- Holds a right-angle gear motor on two pillars, so that its pinion meshes with a large gear.
- Datum: the motor's shaft axis, on the reducer's face; the shaft points up.
- Reducer below: 60 mm square, 50 mm pilot 3 mm high, four M5 threads on a 70 mm circle at 45 degrees.
- Pillars: tops level with the reducer's face at (57, ±24), each with a 16 mm spigot 3 mm high and an M10 thread.
- The pinion's underside is 13 mm above the face. The gear's axis is at (-117, 117).
- A guard's walls stand at x = -42 and y = 42.
- Pinion force up to 0.7 kN, 22 mm above the face.
- The mesh must need no setting.
- 1,000 a year.

Reducer face and pillar tops are level, so a flat plate joins them. The centre distance depends on three bores: the 50 mm pilot and two 16 mm seats, 3.5 mm deep. The laser cuts the blank, and all three are then bored in one set-up.

The plate is 8 mm S355, which leaves 5 mm under the pinion. The pinion force gives 0.7 kN × 22 mm = 15 N m. Even across the pilot bore, where 32 mm of width remains, that is 45 MPa.

It measures 112 by 82 mm. The width stops 1 mm short of the guard's wall at y = 42, and the end at x = -38 clears the other wall by 4 mm. The M5 screws are countersunk, so the top stays flat beneath the turning gear. M10 screws hold the plate to the pillars.

The part in build123d (millimetres):

```python
"""Lift bracket."""

import collections
import math
from build123d import *

PILOT = 3
PINION_T = 18
Reducer = collections.namedtuple("Reducer", "flange pilot bolt_r shaft hub_l key key_top screw")  # 60 and 70 frame faces, DIN 6885 keys
REDUCERS = {"Lift": Reducer(60, 50, 35, 14, PINION_T, 5, 9.3, 5), "Turn": Reducer(70, 60, 37.5, 20, 28, 6, 12.8, 6)}
BRACKET_T = 8
BRACKET_W = 82
PILLAR_SPIGOT = 16
PILLAR_OUT = 57
PILLAR_SIDE = 24


def cos(degrees):
    return math.cos(math.radians(degrees))


def sin(degrees):
    return math.sin(math.radians(degrees))


def polar(radius, degrees):
    return (radius * cos(degrees), radius * sin(degrees))


def ring_of(radius, count, start=0):
    return [polar(radius, start + k * 360 / count) for k in range(count)]


CLEAR = {3: 3.4, 4: 4.5, 5: 5.5, 6: 6.6, 8: 9, 10: 11}
UNDER = (Align.CENTER, Align.CENTER, Align.MAX)
FLIP = Rot(180, 0, 0)


def above(points, z):
    """Places on a face that looks up; a place's z points out of the metal."""
    return [Pos(x, y, z) for x, y in points]


def below(points, z):
    return [Pos(x, y, z) * FLIP for x, y in points]


def bore(places, d, depth):
    with Locations(*places):
        Cylinder(d / 2, depth, align=UNDER, mode=Mode.SUBTRACT)


def countersink(places, d):
    with Locations(*places):
        Cone(0, d / 2, d / 2, align=UNDER, mode=Mode.SUBTRACT)


REDUCER_SPOTS = {name: ring_of(size.bolt_r, 4, 45) for name, size in REDUCERS.items()}
BRACKET_FEET = below([(PILLAR_OUT, PILLAR_SIDE), (PILLAR_OUT, -PILLAR_SIDE)], 0)
BRACKET_SINKS = {"Lift": above(REDUCER_SPOTS["Lift"], BRACKET_T), "Turn": below(REDUCER_SPOTS["Turn"], 0)}


def bracket_outline():
    with BuildSketch(mode=Mode.PRIVATE) as outline:
        with Locations((-38, 0)):
            Rectangle(38 + PILLAR_OUT + 17, BRACKET_W, align=(Align.MIN, Align.CENTER))
        chamfer(outline.vertices(), 10)
    return outline.sketch


name = "Lift"

with BuildPart() as bracket:
    extrude(bracket_outline(), amount=BRACKET_T)
    bore([FLIP], REDUCERS[name].pilot, BRACKET_T)
    bore(BRACKET_FEET, PILLAR_SPIGOT, PILOT + 0.5)
    bore(BRACKET_FEET, CLEAR[10], BRACKET_T)
    bore(BRACKET_SINKS[name], CLEAR[5], BRACKET_T)
    countersink(BRACKET_SINKS[name], 2.24 * 5)

result = bracket.part
```
